- Sits on a servo motor's shaft and drives one wrist axis of a robot; three alike in each robot, 1,200 a year.
- Datum: the motor's flange face, distances along its shaft.
- Shaft: 19 mm, from a 25 mm shoulder at 4 to its tip at 40; key 6 wide, standing 2.5 proud; M6 thread in the tip, 20 deep.
- Wheel to drive: 33 teeth, module 2, 20° pressure angle, 14 wide, from 72 to 86, axis 60 mm away.
- The motor goes in from outside with the pinion on, through a 62 mm bore.
- Peak torque 8.2 N m, reversing; 5,000 rpm; grease.

The wheel lies 32 mm beyond the shaft's tip, so the pinion has to bring its own extension: teeth at the far end of a 32 mm hub, 83 mm long in all.

Centres of 60 mm leave 27 teeth. Their tips measure 58 mm and pass the bore with 2 mm to spare all round. They are 16 wide, 1 mm over the wheel at each side. The peak tooth force is only 8.2 / 0.027 = 304 N, so wear decides: 16MnCr5, hobbed, case-hardened, and ground on the teeth and in the bore so that teeth and shaft run true.

The 19 mm bore runs on past the shaft's tip. A long M6 screw reaches through it and draws the hub against the shoulder. Its washer sits in a recess 26 across and 11 deep inside the toothed end. The keyway is broached right through, and leaves 3.7 mm of hub over it.

The part in FreeCAD (millimetres):

```python
"""Wrist pinion. z = 0 is the motor's flange face, and the shaft points to -z: a distance of 87 along it is z = -87."""

import math
import FreeCAD as App
import Part
from FreeCAD import Vector

Z = Vector(0, 0, 1)

BACKLASH = 0.025
PRESSURE_ANGLE = 20

module, teeth = 2, 27
start, end = -87, -71
outside = [(58, 16), (32, 67)]  # (diameter, length) from z = start
inside = [(26, 11), (19, 72)]
edge = 0.5
width, reach = 6, 12.3  # keyway: (width, reach from the axis)


def polar(r, angle, z):
    return Vector(r * math.cos(math.radians(angle)), r * math.sin(math.radians(angle)), z)


def flank(module, teeth, r):
    """Half the angle of an involute tooth at radius r, in degrees."""
    alpha, pitch_r = math.radians(PRESSURE_ANGLE), module * teeth / 2
    here = math.acos(min(pitch_r * math.cos(alpha) / r, 1))
    return math.degrees(module * (math.pi - BACKLASH * 2) / 4 / pitch_r + math.tan(alpha) - alpha - math.tan(here) + here)


# Turned blank, with its corners broken
length = sum(l for _, l in outside)
top = start + length
head_r, shaft_r = outside[0][0] / 2, outside[1][0] / 2
recess_r, bore_r = inside[0][0] / 2, inside[1][0] / 2
shoulder = start + outside[0][1]
recess = start + inside[0][1]
outline = [
    (head_r - edge, start),
    (head_r, start + edge),
    (head_r, shoulder - edge),
    (head_r - edge, shoulder),
    (shaft_r, shoulder),
    (shaft_r, top - edge),
    (shaft_r - edge, top),
    (bore_r + edge, top),
    (bore_r, top - edge),
    (bore_r, recess + edge),
    (bore_r + edge, recess),
    (recess_r, recess),
    (recess_r, start + edge),
    (recess_r + edge, start),
]
points = [Vector(r, 0, z) for r, z in outline]
blank = Part.Face(Part.makePolygon(points + points[:1])).revolve(Vector(0, 0, 0), Z, 360)

# The blank's seam lies in a tooth space and in the keyway
step = 360 / teeth
blank.rotate(Vector(0, 0, 0), Z, step / 2)

# Tooth spaces; a tooth stands on +x
pitch_r = module * teeth / 2
root = pitch_r - 1.25 * module
side = [(root, flank(module, teeth, pitch_r - 0.9 * module) + math.degrees(0.2 * module / root))]
side += [(r, flank(module, teeth, r)) for r in (pitch_r + module * f for f in (-0.9, -0.45, 0, 0.5, 1.1))]
left = [polar(r, a, start) for r, a in side]
right = [polar(r, step - a, start) for r, a in side]
left_flank, right_flank = Part.BSplineCurve(), Part.BSplineCurve()
left_flank.interpolate(left)
right_flank.interpolate(right)
gap = Part.Wire([
    left_flank.toShape(),
    Part.makeLine(left[-1], right[-1]),
    right_flank.toShape(),
    Part.makeLine(right[0], left[0]),
])
space = Part.Face(gap).extrude(Vector(0, 0, end - start))
spaces = [space.rotated(Vector(0, 0, 0), Z, k * step) for k in range(teeth)]

keyway = Part.makeBox(reach, width, length, Vector(0, -width / 2, start))

result = blank.cut(spaces + [keyway])
Part.show(result)
```
